A server drive tray slides in its bay on two side rails. This is the left one. It holds one side of a 3.5-inch drive and carries two light guides. Needed: 200,000 a year.

Datum: x outward from the tray's centreline, y back from the rear face of a steel front shield, z up from the tray's underside.
- Bay wall at x 53.5; drive side at x 50.8, drive base at z 1.7.
- Countersunk screws, 6-32 with 100° heads or M3 with 90° heads, at y 19.9, 34.4, 121.5 and 136, z 8.05. Heads must not stand out.
- Shield: spot-welded, with 1.8 mm pegs at x 46, z 4.2 and 21.2.
- A 0.6 mm floor lies under the drive. Its collars, 4.6 mm outside, are flared in this piece at x 46.4, y 73, 108 and 152.
- Polycarbonate guides, 1.4 mm thick and 2 mm high, run inside at z 13.5 and 17.5. They drop to z 11.9 and 15.9 at the shield, and end at y 166.5, z 9.7 and 16.7. Their 1.8 mm pegs, at y 27, 73 and 144, z 15.5, are heat-staked.
- Load: 4 N down, 30 N lengthwise. Air up to 40 K above assembly temperature.

Between drive and bay wall there are 2.7 mm. An M3 head is 1.86 mm deep, so a countersink in thin sheet will not hide it. I use 0.8 mm galvanised steel and emboss four dimples 1.45 mm deep. The heads lie inside them, and their flat tops seat the drive with 0.15 mm to spare. A progressive die makes the whole rail, with the burr inside.

The same 1.45 mm depth houses the 1.4 mm light guides. They run above the dimples and under an inward lip, which sets the height at 20.5 mm. Of the three peg holes the middle one, 1.9 mm, locates. The outer two are 2.3 mm, because over 71 mm and 40 K the plastic outgrows the steel by about 0.15 mm.

A foot 10.7 mm wide takes the floor's collars in countersunk holes. At the front the rail turns into a plate for the welds, on two tabs with a gap from z 10.3 to 17.5 through which the guides pass. One peg gets a hole, the other a slot.

The model, in FreeCAD:

```python
"""Left rail. y counts from 12 mm in front of the shield's rear face, so it is 12 more than in the brief.

The rail is drawn at positive x and mirrored at the end, to lie on the tray's left at negative x.
"""

import math

import FreeCAD as App
import Part
from FreeCAD import Vector

DRIVE_END, DRIVE_BASE = 176.5, 1.7  # the drive's connector end and underside
SET_STEP = 14.5  # the front set of holes leaves room for an interposer
LARGE_Y = [DRIVE_END - 28.5 - pitch - step for pitch in (101.6, 0) for step in (SET_STEP, 0)]
LARGE_Z = DRIVE_BASE + 6.35
T, BEND_R = 0.8, 0.65  # sheet thickness, and inside radius of its bends
BEND = BEND_R + T
HEIGHT = DRIVE_BASE + 26.1  # the shield stands as high as the tallest drive
MID = HEIGHT / 2
RAIL_X, SEAT_X = 53.2, 50.95  # 106.4 over the rails for a 107 bay, 101.9 between the dimples
WEB_X = RAIL_X - T
DIMPLE_H = WEB_X - SEAT_X
WALL_Y = 11.2  # front face of the shield's wall
BACK_Y = WALL_Y + T
LEFT_H = 20.5
RAIL_START = 14.6
RAIL_END = 177
FLANGE_X = 42.5
LEFT_PLATE = (36.5, 47.5)
PLATE_TOP = 24
PILOT_X, PILOT_Z = 46, (4.2, 21.2)  # two pegs of the shield set each plate, in a hole and a slot
LARGE_HOLE = 3.8
LARGE_TOP = 5.5
FLOOR_Y = (78, 173)
EYELETS = (85, 120, 164)
EYELET_X = 46.4
EYELET_HOLE = 4.7
EYELET_SINK = 5.4
PEG_HOLE = 1.9
PIPE_Z = (13.5, 17.5)
PIPE_PEGS = [(y, sum(PIPE_Z) / 2) for y in (39, 85, 156)]
PIPE_HOLES, PIPE_SINK = (2.3, 1.9, 2.3), 0.9  # the middle peg locates; the others have room to grow when warm

X, Y, Z = Vector(1, 0, 0), Vector(0, 1, 0), Vector(0, 0, 1)
UPRIGHT = App.Rotation(X, 90)


def folded(placement, x, y, side=1):
    """Profile of a flange from x to the web, with its bend; y is the outer face, side points to the inner one."""
    cx, cy = RAIL_X - BEND, y + side * BEND
    c = math.sqrt(0.5)
    outer = [Vector(cx, y, 0), Vector(cx + BEND * c, cy - side * BEND * c, 0), Vector(RAIL_X, cy, 0)]
    inner = [
        Vector(WEB_X, cy, 0),
        Vector(cx + BEND_R * c, cy - side * BEND_R * c, 0),
        Vector(cx, y + side * T, 0),
    ]
    start, finish = Vector(x, y, 0), Vector(x, y + side * T, 0)
    curves = [
        Part.LineSegment(start, outer[0]),
        Part.Arc(*outer),
        Part.LineSegment(outer[2], inner[0]),
        Part.Arc(*inner),
        Part.LineSegment(inner[2], finish),
        Part.LineSegment(finish, start),
    ]
    face = Part.Face(Part.Wire([curve.toShape() for curve in curves]))
    face.Placement = placement
    return face


def countersunk(hole, sink, at, axis):
    """Cutters of a hole through the sheet with a 90 degree countersink at its start."""
    return [
        Part.makeCylinder(hole / 2, T, at, axis),
        Part.makeCone(sink / 2, 0, sink / 2, at, axis),
    ]


top, end, lip = LEFT_H - BEND, FLOOR_Y[1], RAIL_START + 6

# web, in (y, z); a third number rounds that corner
web = [(BACK_Y + BEND, PLATE_TOP), (BACK_Y + BEND, BEND),
       (end, BEND), (end + 0.5, 6.5, 1), (RAIL_END + 1.5, 7.5, 2), (RAIL_END + 1.5, top, 1.5),
       (lip, top), (lip, top - 0.6, 0.4), (lip - 1.2, top - 0.6, 0.4), (lip - 1.2, PLATE_TOP, 2)]
outline = Part.makePolygon([Vector(WEB_X, p[0], p[1]) for p in web + web[:1]])
part = Part.Face(outline).extrude(X * T)
for y, z, radius in (p for p in web if len(p) == 3):
    corner = Vector(WEB_X + T / 2, y, z)
    edge = min(part.Edges, key=lambda e: e.CenterOfMass.distanceToPoint(corner))
    part = part.makeFillet(radius, [edge])

# inward foot and lip
foot = folded(App.Placement(Vector(0, end, 0), UPRIGHT), FLANGE_X, 0)
part = part.fuse(foot.extrude(Y * (RAIL_START - end)))
upper = folded(App.Placement(Vector(0, RAIL_END - 1, 0), UPRIGHT), SEAT_X, LEFT_H, -1)
part = part.fuse(upper.extrude(Y * (lip - RAIL_END + 1)))

# tabs that carry the welding plate
tabs = [(BEND, MID - 3.6), (MID + 3.6, PLATE_TOP)]  # the light pipes pass between them
for z0, z1 in tabs:
    tab = folded(App.Placement(Vector(0, 0, z0), App.Rotation()), LEFT_PLATE[1], BACK_Y)
    part = part.fuse(tab.extrude(Z * (z1 - z0)))

plate = Part.makeBox(
    LEFT_PLATE[1] - LEFT_PLATE[0], T, PLATE_TOP - BEND, Vector(LEFT_PLATE[0], BACK_Y, BEND)
)
corners = [
    e for e in plate.Edges
    if abs(e.CenterOfMass.x - LEFT_PLATE[0]) < 1e-6 and abs(e.CenterOfMass.y - BACK_Y - T / 2) < 1e-6
]
plate = plate.makeFillet(1, corners)
plate = plate.cut(Part.makeCylinder(PEG_HOLE / 2, T, Vector(PILOT_X, BACK_Y, PILOT_Z[0]), Y))

r = PEG_HOLE / 2
x0, x1 = PILOT_X - r, PILOT_X + r
low, high = PILOT_Z[1] - 0.3, PILOT_Z[1] + 0.3
slot = [
    Part.LineSegment(Vector(x0, BACK_Y, low), Vector(x0, BACK_Y, high)),
    Part.Arc(Vector(x0, BACK_Y, high), Vector(PILOT_X, BACK_Y, high + r), Vector(x1, BACK_Y, high)),
    Part.LineSegment(Vector(x1, BACK_Y, high), Vector(x1, BACK_Y, low)),
    Part.Arc(Vector(x1, BACK_Y, low), Vector(PILOT_X, BACK_Y, low - r), Vector(x0, BACK_Y, low)),
]
plate = plate.cut(Part.Face(Part.Wire([curve.toShape() for curve in slot])).extrude(Y * T))
part = part.fuse(plate).removeSplitter()

# dimples, with the holes for the drive's screws
for y in LARGE_Y:
    seat = Vector(SEAT_X, y, LARGE_Z)
    dimple = Part.makeCone(LARGE_TOP / 2, LARGE_TOP / 2 + DIMPLE_H, DIMPLE_H, seat, X)
    part = part.fuse(dimple).cut(dimple.translated(X * T))
    part = part.cut(Part.makeCylinder(LARGE_HOLE / 2, RAIL_X - SEAT_X, seat, X))

# eyelets, sunk from below
for y in EYELETS:
    for cutter in countersunk(EYELET_HOLE, EYELET_SINK, Vector(EYELET_X, y, 0), Z):
        part = part.cut(cutter)

# light pipe pegs, sunk from outside
for (y, z), d in zip(PIPE_PEGS, PIPE_HOLES):
    for cutter in countersunk(d, d + PIPE_SINK, Vector(RAIL_X, y, z), -X):
        part = part.cut(cutter)

result = part.removeSplitter().mirror(Vector(0, 0, 0), X)
Part.show(result)
```
